Two axes of a robot arm need an end stop that is sacrificed in a crash. Your part stands on a flat iron seat, 39 mm across, with an M10 thread in the middle. It works together with a bought pad of cellular polyurethane, which can be squeezed to under a third of its length, 30 mm in diameter and 48 long, on a steel plate with an M10 stud 20 long. The pad's free face must end 52 mm above the seat and be touched first, so that slow run-ins do no harm. After that your part must bear 40 kN, the drive's peak, without yielding. In a full-speed crash it has to take 3.5 kJ while passing no more than 140 kN to the seat. It is then thrown away and a new one fitted on site. Four go on each arm, so 6,000 a year.

A tube that folds gives a nearly steady force, which is what a limit of 140 kN with 3.5 kJ asks for. I make it a cup round the pad: 38 mm outside, 3 mm wall, 49 mm high. The pad stands 3 mm proud and is touched first.

The wall's section is π/4 × (38² − 32²) = 330 mm². At a flow stress near 385 MPa it folds at 127 kN, and 31 mm of folding takes 3.9 kJ. That figure still has to be tested. Under 40 kN the chamfered rim, 220 mm², sees 182 MPa, about half of yield.

The steel must fold without cracking, so the cup is turned from normalised S355 bar. The 4 mm floor lifts the pad to its 52 mm and has an 11 mm hole for the stud. The stud clamps cup and pad together, so one thread changes both.

The part in FreeCAD (millimetres):

```python
"""Crush cup."""

import FreeCAD as App
import Part
from FreeCAD import Vector

LEAD_IN = 0.5
CLEAR = {3: 3.4, 4: 4.5, 5: 5.5, 6: 6.6, 8: 9, 10: 11, 12: 13.5, 16: 17.5, 20: 22}


class BUFFER:  # at both ends of axes 1 and 2; z = 0 on its seat
    # The pad stands proud of a steel cup and takes a slow run-in; the cup's rim bears the drive's peak torque, 40 kN.
    # In a crash the cup folds at 127 kN over 31 mm: 3.9 kJ, for the 3.5 kJ of the stretched, loaded arm and its rotor at full speed. Cup and pad are then renewed.
    d, wall, floor, cup_h = 38, 3, 4, 49
    stud = 10


def spun(points):
    """The solid that an outline of (radius, z) sweeps round the z axis."""
    corners = [Vector(r, 0, z) for r, z in points]
    face = Part.Face(Part.makePolygon(corners + corners[:1]))
    return face.revolve(Vector(0, 0, 0), Vector(0, 0, 1), 360)


outer = BUFFER.d / 2
inner = outer - BUFFER.wall
hole = CLEAR[BUFFER.stud] / 2

# a lead-in on each edge that stands out; screw holes stay sharp
casting = spun([
    (hole, 0),
    (hole, BUFFER.floor),
    (inner, BUFFER.floor),
    (inner, BUFFER.cup_h - LEAD_IN),
    (inner + LEAD_IN, BUFFER.cup_h),
    (outer - LEAD_IN, BUFFER.cup_h),
    (outer, BUFFER.cup_h - LEAD_IN),
    (outer, LEAD_IN),
    (outer - LEAD_IN, 0),
])

result = casting
Part.show(result)
```
